Fingers push and turn this grip to drive a captive M3 screw on a server card; it must carry the torque to the screw's knurled head, 5.6 mm across and between 12.2 and 15.5 mm from the mounting face when undone. A fixed steel sleeve stands on that face, 6 mm in diameter, with a 7.1 mm flange from 6.8 to 7.6 mm. Undone, a spring of about 1 N pushes the screw outward, and the grip must stop it at the flange; it then travels 4.6 mm inward without touching the face, and floats up to 0.3 mm sideways. It may be 12 mm across.

The knob has to pass over a flange and then hook behind it, which a rigid moulding can't do. So it is moulded in PC-ABS round the screw's head with a straight skirt. Once it is over the sleeve, the skirt's end is rolled in hot. A straight skirt that ended at 5.8 mm, like the rolled one, would be too short for this: below the flange it would hold about 27 mm³, and the rolled shape takes 35 mm³. So it is moulded 0.3 mm longer, down to 5.5 mm from the face, which adds the 8 mm³ that the lip needs to fill out.

The lip formed this way is 1 mm thick and 6.6 mm in bore. It clears the 6 mm sleeve by 0.3 mm all round, and hooks the 7.1 mm flange by 0.25 mm. That is enough for a 1 N spring, though not for pulling on the card.

The bore above is 7.7 mm at the head, the flange plus the same float, for the flange sits there once the screw is driven in. The mould's draft widens it to 7.81 mm at the lip. With 7.7 mm at the lip it would narrow to 7.59 mm at the head, and the float there would be only 0.24 mm. At 9.92 mm outside, the skirt has a wall of about 1 mm, and at least 0.7 mm under the grooves. The knob begins at 5.8 mm, so it still stands 1.2 mm off the face when driven in.

Sixteen grooves run its full length for grip, along the mould's pull, so they need no slides.

The part in FreeCAD (millimetres):

```python
"""Knob. Moulded with a straight skirt, which is then rolled in under the ferrule's flange."""

from math import radians, tan
import FreeCAD as App
import Part
from FreeCAD import Vector

DRAFT = 0.5
SLOPE = tan(radians(DRAFT))
KNOB_D, KNOB_FROM, KNOB_TO, RIBS = 9.92, 5.8, 15.5, 16
HEAD_D, HEAD_H = 5.6, 3.3
FLOAT = 0.3
FERRULE_D = 6
FLANGE_D = 7.1
SKIRT_H = 1
SKIRT_SPARE = 0.3  # the straight skirt is so much longer, to fill the rolled lip
HEAD_Z = KNOB_TO - HEAD_H
KNOB_BORE = FLANGE_D + 2 * FLOAT + 2 * (HEAD_Z - KNOB_FROM) * SLOPE  # at the lip; the full float is left at the head
formed = True

r, bore, lip = KNOB_D / 2, KNOB_BORE / 2, FERRULE_D / 2 + FLOAT
start = KNOB_FROM if formed else KNOB_FROM - SKIRT_SPARE
shoulder, length = KNOB_FROM + SKIRT_H, KNOB_TO - start
if formed:
    skirt = [(bore, shoulder), (lip, shoulder), (lip, KNOB_FROM), (r - 0.7, KNOB_FROM), (r, KNOB_FROM + 0.7)]
else:
    skirt = [(bore, start), (r, start)]

profile = skirt + [
    (r - length * SLOPE, KNOB_TO - 0.6), (r - 0.7, KNOB_TO), (HEAD_D / 2, KNOB_TO),
    (HEAD_D / 2, HEAD_Z), (bore - (HEAD_Z - KNOB_FROM) * SLOPE, HEAD_Z),
]
outline = Part.makePolygon([Vector(x, 0, z) for x, z in profile + profile[:1]])
axis = Vector(0, 0, 1)
knob = Part.Face(outline).revolve(Vector(0, 0, 0), axis, 360)

groove = Part.makeCone(0.6, 0.6 + 2 * length * SLOPE, length, Vector(r + 0.35, 0, start))
grooves = [groove.rotated(Vector(0, 0, 0), axis, i * 360 / RIBS) for i in range(RIBS)]

# the first groove is cut along the seam of the revolved faces, then all turn by half a pitch
result = knob.cut(grooves).rotated(Vector(0, 0, 0), axis, 180 / RIBS)
Part.show(result)
```
